Chips and coolant fall on the face of a three-jaw gripper, and this part keeps them off the hardened guide strips beside each jaw, which lie 9.75 to 15.5 mm either side of the jaw's midplane; the middle between them may stay open for blowing out. The gripper body offers a recess 1 mm deep in its top face, with three arms 30.4 mm wide at 120 degrees, out to 75 mm from the axis, over jaw slots 28.2 mm wide. The jaws' rails slide 1.1 mm below the top face, and a 3 mm centre plate screwed on top, reaching 25 mm out along each jaw, is all that holds the part down. Hands touch its edges in service, and 200 a year are needed.

The recess allows 1 mm and the rails pass 0.1 mm below it, so only a flat sheet fits. Stainless 304 stands the coolant without a coating, and laser cutting needs no tool for 200 a year.

Three arms, 30 mm wide, follow the recess. From 36.5 mm outward an 18 mm window opens each arm, leaving two strips 6 mm wide. They cover from 9 to 15 mm beside the midplane, over the guide strips. Their outer edges rest on the recess's ledges, about 0.9 mm wide. Beyond the centre plate nothing but their own stiffness holds them down, which is the weak point.

The upper edges are broken by 0.2 mm for the hands. The sheet is too limp to clamp for that, so three 5.5 mm holes at radius 16 take screws on the milling fixture. The centre plate hides them afterwards.

CAD program (CadQuery, mm):

```python
"""Guide cover. z runs along the gripper's axis from its mounting seat; the body's top face lies at z = 70.5."""

import cadquery as cq

BODY_TOP = 70.5
GUIDE_END = 75
SHEET_T, SHEET_W, WINDOW_W, WINDOW_START = 1, 30, 18, 36.5
SHEET_BEVEL = 0.2  # breaks the cut edges that a hand meets
SHEET_HOLE_D, SHEET_HOLE_R = 5.5, 16  # for the screws that hold the sheet on the mill; the centre plate covers them

arm = (
    cq.Workplane("XY", origin=(0, 0, BODY_TOP - SHEET_T))
    .box(GUIDE_END, SHEET_W, SHEET_T, centered=(False, True, False))
    .moveTo(WINDOW_START + GUIDE_END / 2, 0)
    .rect(GUIDE_END, WINDOW_W)
    .cutBlind(SHEET_T)
)

cover = (
    arm.union(arm.rotate((0, 0, 0), (0, 0, 1), 120))
    .union(arm.rotate((0, 0, 0), (0, 0, 1), 240))
    .faces(">Z")
    .edges()
    .chamfer(SHEET_BEVEL)
)

cover = (
    cover.faces(">Z")
    .workplane(origin=(0, 0, BODY_TOP))
    .polarArray(SHEET_HOLE_R, 0, 360, 3)
    .hole(SHEET_HOLE_D)
)

result = cover
```
